- Middle frame of a 750 W servo motor: holds the stator, joins both end brackets, carries heat away. 60,000 a year.
- Datum: front end face and shaft axis. Rear bracket face at 72.2 mm.
- Stator: steel ring 74.08 mm outside, from 12.8 to 56.8 mm. It must stay put at 7.1 N m, and is clocked by a 2.5 mm dowel on the +y side at x 9.6, 56.2 mm along.
- Bracket spigots: 73 g7 front, 74 g7 rear, 5.2 mm long. Their O-rings stand about 0.45 mm over the bore diameter.
- Each bracket: four M4 screws at (35.1, 21.1) and its quarter turns, reaching in up to 9.5 mm.
- A 2.5 mm screw tip enters the rear face by 1.5 mm at (-35.1, 20.2).
- Power socket on the +y side, 63.3 mm along: plug-in body 13 x 5.6 mm, M2.5 screws at x ±10.6.
- Stay inside 80 mm square. M5 screws and their driver pass along (±31.8, ±31.8).
- Earth must pass to both brackets.

The section is the same from end to end: a square with four hollows for the M5 screws. That makes it an extrusion in 6063-T6, sawn and bored, with no draft to eat the wall. The hollows leave 2.0 mm beside the stator bore, and lobes next to them take the M4 threads, tapped 11 mm deep.

The rear bore is 74 mm, so the warm housing shrinks onto the stator with 0.08 mm of grip: 0.08 / 74 × 69,000 = 75 MPa on average round the wall. The pull is the same all round, and the wall stretches like an even one of about 4 mm, so the 2.0 mm beside the hollows sees up to 75 × 4 / 2.0 = 150 MPa. That is still under the 170 MPa yield of 6063-T6, but leaves little for a tighter grip. Retaining compound helps when the aluminium is hot. The front bore is 73 mm, and the step between them lies at the stator's front face.

Both mouths open by 0.9 mm in diameter, which is more than the O-rings stand out, so the rings enter without being cut. The window is 13.4 x 6 mm with 2.5 mm corner radii, milled with the socket's screw holes and the dowel hole from the same side. Anodising is masked at the fits and end faces to keep the earth path.

CAD program (build123d, mm):

```python
"""Housing. z = 0 is its front end face; STACK_AT, POWER_AT and CLOCK_PIN_AT count from the motor's mounting face, FLANGE_T ahead of it."""

import functools
import math
from build123d import *

FRAME = 80
HALF = FRAME / 2
SCREW_LOBE, SCREW_LOBE_R = 26.2, 4.5  # the lobe that takes a bracket screw
PLAIN_LOBE, PLAIN_LOBE_R = 24.5, 4
HOLLOW_R = 7.5
SCREW_CIRCLE, SCREW_ANGLE = 82, 31  # bracket screws
BRACKET_SCREW_D = 4
TAP_DRILL = {2.5: 2.05, 3: 2.5, 4: 3.3, 5: 4.2}
FLANGE_T = 10
HOUSING_L = 72.2
FRONT_BORE = 73
STATOR_BORE = 74
BORE_LEAD, BORE_LEAD_L = 0.45, 0.9  # its mouth is wider than the O-ring
FLUTES, FLUTE_PITCH, FLUTE_FROM, FLUTE_R, FLUTE_DEPTH = 8, 0.8, 14.4, 1.2, 0.06
HOUSING_THREAD, HOUSING_DRILLED = 11, 14
WINDOW_W, WINDOW_L, WINDOW_R = 13.4, 6, 2.5  # under the power receptacle
CLOCK_PIN_D = 2.5
CLOCK_PIN_GRIP = 0.02
CLOCK_PIN_AT = 66.2
SLOTS = 12
CLOCKED_TOOTH = 2
STACK_AT = 22.8
FOOT_SCREW = (20.2, 35.1)
TURRET_QUARTER = 1  # the quarter turn at which the 2.5 mm through screw's tip enters the rear face
TIP_ROOM_D, TIP_ROOM_L = 3.3, 2.5  # in the housing, for the through screw
POWER_AT = 73.3
POWER_SCREWS = 21.2
POWER_SCREW_D = 2.5


def polar(radius, angle):
    return radius * math.cos(math.radians(angle)), radius * math.sin(math.radians(angle))


def pinwheel(*points):
    """The points of one quarter, repeated every 90 degrees. A third number, a corner's radius, goes along."""
    turns = ((1, 0), (0, 1), (-1, 0), (0, -1))
    return [(c * x - s * y, s * x + c * y, *rest) for c, s in turns for x, y, *rest in points]


SCREW_X, SCREW_Y = polar(SCREW_CIRCLE / 2, SCREW_ANGLE)
BRACKET_SCREWS = pinwheel((SCREW_X, SCREW_Y))
THROUGH_SCREW = pinwheel(FOOT_SCREW)[TURRET_QUARTER]
HALF_SLOT = 180 / SLOTS
TOOTH_ANGLES = [(2 * k + 1) * HALF_SLOT for k in range(SLOTS)]
CLOCK_PIN_X = polar(STATOR_BORE / 2, TOOTH_ANGLES[CLOCKED_TOOTH])[0]


def facing_up(x, y, z):
    """A plane that looks toward the receptacles' side; its own y points to the flange."""
    return Plane((x, y, z), x_dir=(1, 0, 0), z_dir=(0, 1, 0))


def rounded(corners):
    """A polygon of corners (x, y, radius)."""
    with BuildSketch() as shape:
        with BuildLine():
            FilletPolyline(*[c[:2] for c in corners], radius=[c[2] for c in corners], close=True)
        make_face()
    return shape.sketch


def turned(*corners):
    """A solid of revolution about Z through corners (radius, z) or (radius, z, fillet)."""
    with BuildPart() as part:
        with BuildSketch(Plane.XZ):
            add(rounded([(*c, 0)[:3] for c in corners]))
        revolve(axis=Axis.Z)
    return part.part


def lean(depth, angle):
    return depth * math.tan(math.radians(angle))


def tapped(d, thread, drilled, point=140):
    """A blind tapped hole that runs from z = 0 toward +z."""
    core = TAP_DRILL[d] / 2
    return turned((0, 0), (d / 2, 0), (d / 2, thread), (core, thread), (core, drilled), (0, drilled + lean(core, 90 - point / 2)))


@functools.cache
def frame_outline():
    return rounded(pinwheel((HALF, SCREW_LOBE, SCREW_LOBE_R), (PLAIN_LOBE, SCREW_LOBE, HOLLOW_R), (PLAIN_LOBE, HALF, PLAIN_LOBE_R)))


@functools.cache
def housing_outline():
    flutes = [(x * (HALF + FLUTE_R - FLUTE_DEPTH), y * (FLUTE_FROM + k * FLUTE_PITCH)) for x in (-1, 1) for y in (-1, 1) for k in range(FLUTES)]
    with BuildSketch() as section:
        add(frame_outline())
        with Locations(*flutes):
            Circle(FLUTE_R, mode=Mode.SUBTRACT)
    return section.sketch


front, rear, shoulder = FRONT_BORE / 2, STATOR_BORE / 2, STACK_AT - FLANGE_T
with BuildPart() as housing:
    extrude(housing_outline(), amount=HOUSING_L, dir=(0, 0, 1))
    add(turned((0, 0), (front + BORE_LEAD, 0), (front, BORE_LEAD_L), (front, shoulder), (rear, shoulder), (rear, HOUSING_L - BORE_LEAD_L),
               (rear + BORE_LEAD, HOUSING_L), (0, HOUSING_L)), mode=Mode.SUBTRACT)
    hole = tapped(BRACKET_SCREW_D, HOUSING_THREAD, HOUSING_DRILLED)
    with Locations(*BRACKET_SCREWS):
        add(hole, mode=Mode.SUBTRACT)
        add(Pos(0, 0, HOUSING_L) * hole.mirror(Plane.XY), mode=Mode.SUBTRACT)
    with Locations((*THROUGH_SCREW, HOUSING_L)):
        Hole(TIP_ROOM_D / 2, TIP_ROOM_L)
    with BuildSketch(facing_up(0, HALF, POWER_AT - FLANGE_T)):
        RectangleRounded(WINDOW_W, WINDOW_L, WINDOW_R)
        with GridLocations(POWER_SCREWS, 0, 2, 1):
            Circle(POWER_SCREW_D / 2)
        with Locations((CLOCK_PIN_X, POWER_AT - CLOCK_PIN_AT)):
            Circle((CLOCK_PIN_D - CLOCK_PIN_GRIP) / 2)
    extrude(amount=-HALF / 4, mode=Mode.SUBTRACT)

result = housing.part
```
